- Links a linear actuator's rod to the ball joint on a steering crank. The actuator is longer than the distance to the crank, so the ball runs beneath its tube.
- Datum: centre of the rod's end face; x along the rod outward, z up.
- Rod: 14 mm across, tapped M8 in its end.
- Ball: centre at x = -98, y = 0, z = -27. Its bearing's outer ring is 16 mm across and 5 wide.
- The actuator's tail eye sits on an upright pin, with enough play to tip a little. Pin and ball are 232 mm apart when the rod is drawn in to the crank's stop.
- Above the ball, the tube's underside is at z = -15. The crank's top is at z = -35.
- A round encoder of 33 mm radius stands on the -y side, its top at z = -11.5. With the crank on its stop, the encoder's axis comes within 27 mm of the rod's axis.
- Thrust up to the actuator's rated 1,250 N, both ways; its motor board normally limits it to 960 N.
- Four a year, for use in dust.

The load has to go from the rod's end down and back to a ball under the tube, past an encoder. That makes a hook, milled from 7075-T6, drilled in a jig and anodised.

The head is a block with a 14 mm socket, 24 deep, that steadies the rod; one M8 screw through its end wall pulls it home. The post below steps aside to y = 8 to 20. With the crank on its stop, the post's near face is then 27 + 8 = 35 mm from the encoder's axis, against a radius of 33. The head's underside, at z = -10, passes 1.5 mm above the encoder.

A 10 mm thick arm runs back to the ball, from z = -32 to -22, between crank and tube. It is narrowest beside the post, 12 mm. There 1,250 N, 14 mm off its line, bends it with 17.5 N m: 73 MPa, plus 10 from the direct load. The thrust also tries to tip the actuator, as the ball lies 27 mm under the rod's axis. The ball holds against that with up to 1,250 x 27 / 232 = 145 N, upright, which bends the arm at the post, 74 mm away, with 10.8 N m: another 54 MPa. That makes 137 MPa, against a yield strength of about 500.

The bearing's ring is pressed in from below against a 2.5 mm shoulder, which centres it in the arm's thickness.

The model, in FreeCAD:

```python
"""Right rod bracket. The origin is the actuator's tail pin, on the rod's axis, with the wheel straight; the rod's end face lies at x = 407, and z is up."""

import math
import FreeCAD as App
import Part
from FreeCAD import Vector

FRONT_X = -640
MIDDLE_X = 0
FORK_REACH = 125
PIVOT_X = (FRONT_X + MIDDLE_X) / 2
CLEAR = {3: 3.4, 4: 4.5, 5: 5.5, 6: 6.6, 8: 9}  # ISO 273 clearance holes
LEAD_IN = 0.8
CRANK_R = 103
ROD_D = 14
ROD_POST = 400
ROD_POST_L = 34
ROD_POST_W = 20
ROD_SOCKET = 24
ROD_THREAD = 8
BALL_D = 13
BALL_RING_D = 16
BALL_RING_W = 5
EYE_D = 24
BALL_DROP, BRACKET_ASIDE, BRACKET_W = 27, 8, 12  # the ball lies right under the rod; the bracket's post steps aside to pass the encoder
EYE_T = 10
TAIL_PIN = 12
EAST = Vector(1, 0, 0)
UP = Vector(0, 0, 1)


def lead_in(piece, mouth, direction, diameter):
    """Chamfers the mouth of a bore."""
    return piece.cut(Part.makeCone(diameter / 2 + LEAD_IN, diameter / 2 - LEAD_IN, 2 * LEAD_IN, mouth, direction))


def bore(piece, mouth, direction, diameter, depth):
    return piece.cut(Part.makeCylinder(diameter / 2, depth, mouth, direction))


SIDE_SPAN = math.hypot(MIDDLE_X - PIVOT_X - TAIL_PIN, FORK_REACH - CRANK_R)  # from tail pin to crank pin


def make_left_rod_bracket():
    """Leads from the rod's end back to a ball under the actuator. At the motor board's limit of 960 N the rod bears 130 MPa and its guides in the actuator 280 N; the ball follows its flex, which tips the actuator's tail eye by only 0.001."""
    near, far, inner, outer = ROD_POST - ROD_POST_L / 2, ROD_POST + ROD_POST_L / 2, -BRACKET_ASIDE, -BRACKET_ASIDE - BRACKET_W
    eye, under, half = EYE_D / 2, -BALL_DROP - EYE_T / 2, ROD_POST_W / 2

    outline = [(SIDE_SPAN - eye, eye), (SIDE_SPAN - eye, -eye), (near - 20, outer), (far, outer), (far, inner), (near - 20, inner), (SIDE_SPAN + eye, eye)]
    points = [Vector(x, y, under) for x, y in outline]
    arm = Part.Face(Part.makePolygon(points + points[:1])).extrude(UP * EYE_T)
    corners = [e for e in arm.Edges if e.BoundBox.ZLength > EYE_T / 2 and e.CenterOfMass.x < near]
    arm = arm.makeFillet(10, corners)

    post = Part.makeBox(ROD_POST_L, BRACKET_W, -under, Vector(near, outer, under))
    head = Part.makeBox(ROD_POST_L, half - outer, ROD_POST_W, Vector(near, outer, -half))
    piece = arm.multiFuse([post, head]).removeSplitter()

    seat = Vector(SIDE_SPAN, 0, under)
    piece = bore(piece, seat, UP, BALL_RING_D, (EYE_T + BALL_RING_W) / 2)
    piece = lead_in(piece, seat, UP, BALL_RING_D)
    piece = bore(piece, seat, UP, BALL_D + 1, EYE_T)
    piece = bore(piece, Vector(near, 0, 0), EAST, ROD_D, ROD_SOCKET)
    piece = bore(piece, Vector(near, 0, 0), EAST, CLEAR[ROD_THREAD], ROD_POST_L)
    return piece


result = make_left_rod_bracket().mirror(Vector(0, 0, 0), Vector(0, 1, 0))
Part.show(result)
```
